Please design the socket that holds the folding mast of a patient hoist on its base. Datum is the hinge axis; directions follow the mast, which leans back 13 degrees.

The mast is a tube 50 deep and 40 wide, ending 164 below the hinge. It folds forward 90 degrees, so its foot swings out to the rear, and it must come to rest at both ends. A 12 mm shoulder screw goes through at the hinge, and a removable 11.7 mm locking pin 147 below it. A spring catch sits in a 25 mm round boss on the left, 8 behind the axis and 118 down.

The base is a box tube 90 high with 5 mm walls. Its top is 196 vertically below the hinge, and its front wall's inner face 89 ahead. The socket is fixed into it.

At 180 kg the mast brings 1.28 kN·m to the hinge; proof is 1.5 times that. Should the lower pin be missing, the catch takes 10.8 kN. Yearly need: 3,000.

The foot must swing out to the rear, so the socket is a U with an open back. One laser-cut blank of 5 mm S355 is folded with a 4 mm inside radius. The pin holes are drilled in line afterwards, since folding would spoil their alignment.

The cheeks are 41 apart, 0.5 clear on each side of the mast. The front web lies 0.6 ahead of the mast's face and stops it upright. The web begins 25.6 below the hinge, so the folded mast comes down on its top edge.

The lower pin takes 1.28 kN·m / 147 mm = 8.7 kN. Shared by two 5 mm cheeks, that is 74 MPa of bearing on the 11.7 mm pin, and 112 at proof.

Below, the cheeks run through the base tube and end level with its underside, which gives long welds. The web ends where it meets the inner face of the tube's front wall. The left cheek has a 25.3 mm hole, so the catch's boss can be set in and welded.

CAD program (CadQuery, mm):

```python
"""Mast socket."""

import math
import cadquery as cq


def sin(angle):
    return math.sin(math.radians(angle))


def cos(angle):
    return math.cos(math.radians(angle))


CROSS_TUBE = dict(w=50, h=90, wall=5, r=7)
MAST_TUBE = dict(w=50, h=40, wall=4, r=5)
PLATE = 5
FOLD_R = 4
WELD_GAP = 0.3
BASE_Z = 83
CROSS_BACK, CROSS_TOP = -CROSS_TUBE["w"] / 2, BASE_Z + CROSS_TUBE["h"] / 2
HINGE = cq.Vector(-69, 0, 324)
LEAN = 13
MAST_FACE = MAST_TUBE["w"] / 2
MAST_PIN_D = 12
LOCK_AT = -147
SOCKET_IN, SOCKET_WEB, SOCKET_BACK = 41, MAST_FACE + 0.6, -27
SOCKET_FOLD = SOCKET_WEB - FOLD_R - 1
SOCKET_TOE = 2
WEB_FOOT = (HINGE.x + (SOCKET_WEB + PLATE) * cos(LEAN) + CROSS_BACK + CROSS_TUBE["wall"]) / sin(LEAN)
MAST_PINS = [(0, 0), (0, LOCK_AT)]
CATCH_AT = (-8, -118)
CATCH_BOSS_D = 25


def rounded_bar(front, width, r):
    """A bar along z that ends at x = front, with its two front edges rounded."""
    return (
        cq.Workplane("XY", origin=(front - 100, 0, -300))
        .rect(200, width)
        .extrude(400)
        .edges("|Z and >X")
        .fillet(r)
    )


def channel(cheek, web, gap, t):
    """A folded U along z: two cheeks of that outline, gap apart, and a web that has its inner face at x = web."""
    return (
        rounded_bar(web + t, gap + 2 * t, FOLD_R + t)
        .cut(rounded_bar(web, gap, FOLD_R))
        .intersect(cheek)
    )


def socket_cheek():
    """It ends level with the cross member's underside."""
    fold, front = SOCKET_FOLD, SOCKET_WEB + PLATE
    toe, heel = (
        (x, (CROSS_TOP - CROSS_TUBE["h"] - HINGE.z - x * sin(LEAN)) / cos(LEAN))
        for x in (SOCKET_TOE, SOCKET_BACK)
    )
    return (
        cq.Workplane("XZ")
        .polyline([
            (front, -SOCKET_WEB), (fold, -SOCKET_WEB), (fold, 17), (-20, 17), (SOCKET_BACK, -SOCKET_WEB),
            heel, toe, (fold, WEB_FOOT), (front, WEB_FOOT),
        ])
        .close()
        .extrude(SOCKET_IN, both=True)
        .edges("|Y")
        .edges(">Z")
        .fillet(8)
    )


catch_hole = (
    cq.Workplane("XZ", origin=(CATCH_AT[0], SOCKET_IN / 2, CATCH_AT[1]))
    .circle((CATCH_BOSS_D + WELD_GAP) / 2)
    .extrude(-PLATE)
)
pin_holes = cq.Workplane("XZ").pushPoints(MAST_PINS).circle(MAST_PIN_D / 2).extrude(100, both=True)

result = channel(socket_cheek(), SOCKET_WEB, SOCKET_IN, PLATE).cut(catch_hole).cut(pin_holes)
```
